- Shuts the emptying hole under a robot vacuum's dust bin. The robot's fan must pull it shut; a station sucking from below must pull it open.
- Datum: underside of the bin's floor, which is 1.8 mm thick. The hole is 19 x 19 mm.
- Two 2.9 mm holes for fixing it, 9 mm apart, lie 4 mm ahead of the hole's front edge.
- It hangs in a shaft 25 x 29 mm, whose front wall is 3 mm ahead of the fixing holes' centres.
- Fan: 8 kPa. Station: about 15 kPa.
- Fine dust, grit and hair; opened at every emptying.
- Fitted without tools or glue.
- 150,000 a year.

Valve, hinge and fixing can be one piece if the material is elastic and doesn't tire. Pressed silicone suits this, and it stays soft.

The plate is 23 x 27.4 mm and 1.4 mm thick. It overlaps the hole by 2 mm at the sides and rear and clears the shaft's sides by 1 mm. The fan presses it with 8 kPa x 19 x 19 mm = 2.9 N, which would suck a plain sheet into the hole. Three cross ribs and one along the middle, 2.8 mm deep underneath, keep it flat.

The ribs begin well behind the fixings, so the bare strip between them is the hinge, which the station's suction bends down. The hinge is moulded as a bend, from which the plate rises 20° to its free edge, so that the bin's floor bends it flat and it presses back. A flap moulded flat would fail when the fan stops: its own weight bends the soft hinge by about 2°, which drops the free edge 0.8 mm, and 5 g of dirt would make that 4 mm and fall out. Over the 21.5 mm from hinge to free edge, 4 mm is 11°, so the 20° can hold nearly twice that load. The station's 15 kPa still opens it easily.

Two 3 mm pegs fill the 2.9 mm holes. Their 4 mm tapered heads are pulled through and hold above the floor. A head alone would leave nothing to pull: its 2 mm tip enters the 1.8 mm floor by only 0.7 mm before it jams. So each head runs on into a tail 2 mm thick and 12 mm long. 11 mm of it then stand inside the bin, where fingers can grip it, and it may stay on.

The model, in CadQuery:

```python
"""Dust flap. It hangs under the bin on two headed pegs: the fan draws it shut, and the station draws it open.
It is drawn as moulded: the bin's floor bends it flat."""

import math
import cadquery as cq

DUST_PORT = (-75.5, -50.5, -41, -12)
BIN_WALL = 1.8
PLATE, TAIL = 1.4, 12  # the plate's thickness, and the length of the tails that pull the heads through
RISE, HINGE_R = 20, 10  # degrees by which the plate rises behind its hinge, and the radius inside that bend

x0, x1, y0, y1 = DUST_PORT
middle = (x0 + x1) / 2
front, hinge, rise = y0 + 0.6, y0 + 6.5, math.radians(RISE)
reach = y1 - 1 - hinge  # from the hinge to the free edge
edge_y, edge_z = hinge + reach * math.cos(rise), reach * math.sin(rise)
under_hinge = hinge + PLATE * math.tan(rise / 2)
# the plate's upper face behind the hinge
raised = cq.Plane(origin=(middle, hinge, 0), xDir=(1, 0, 0), normal=(0, -math.sin(rise), math.cos(rise)))

flap = (
    cq.Workplane("YZ", origin=(x0 + 1, 0, 0))
    .polyline([
        (front, 0), (hinge, 0), (edge_y, edge_z),
        (edge_y + PLATE * math.sin(rise), edge_z - PLATE * math.cos(rise)),
        (under_hinge, -PLATE), (front, -PLATE),
    ])
    .close()
    .extrude(x1 - x0 - 2)
    .edges(cq.selectors.NearestToPointSelector((middle, hinge, 0))).fillet(HINGE_R)
    .edges(cq.selectors.NearestToPointSelector((middle, under_hinge, -PLATE))).fillet(HINGE_R + PLATE)
    .edges().filter(lambda e: e.Length() < PLATE + 0.1).fillet(1)  # the plate's corners
)

ribs = (
    cq.Workplane(raised).workplane(offset=-PLATE)
    .pushPoints([(0, y0 + y + 0.6 - hinge) for y in (8.5, 16, 23.5)])
    .rect(x1 - x0 - 8, 1.2)
    .extrude(PLATE - 4.2)
)
spine = (
    cq.Workplane(raised).workplane(offset=-PLATE)
    .center(0, y0 + 16.6 - hinge)
    .rect(1.2, 15)
    .extrude(PLATE - 4.2)
)
flap = flap.union(ribs.union(spine))

peg = (
    cq.Workplane("XZ")
    .polyline([
        (0, 0), (1.5, 0), (1.5, BIN_WALL), (2, BIN_WALL), (1, BIN_WALL + 1.6),
        (1, BIN_WALL + 1.6 + TAIL), (0, BIN_WALL + 1.6 + TAIL),
    ])
    .close()
    .revolve(360, (0, 0), (0, 1))
)
for dx in (-4.5, 4.5):
    flap = flap.union(peg.translate((middle + dx, y0 + 3, 0)))

result = flap
```
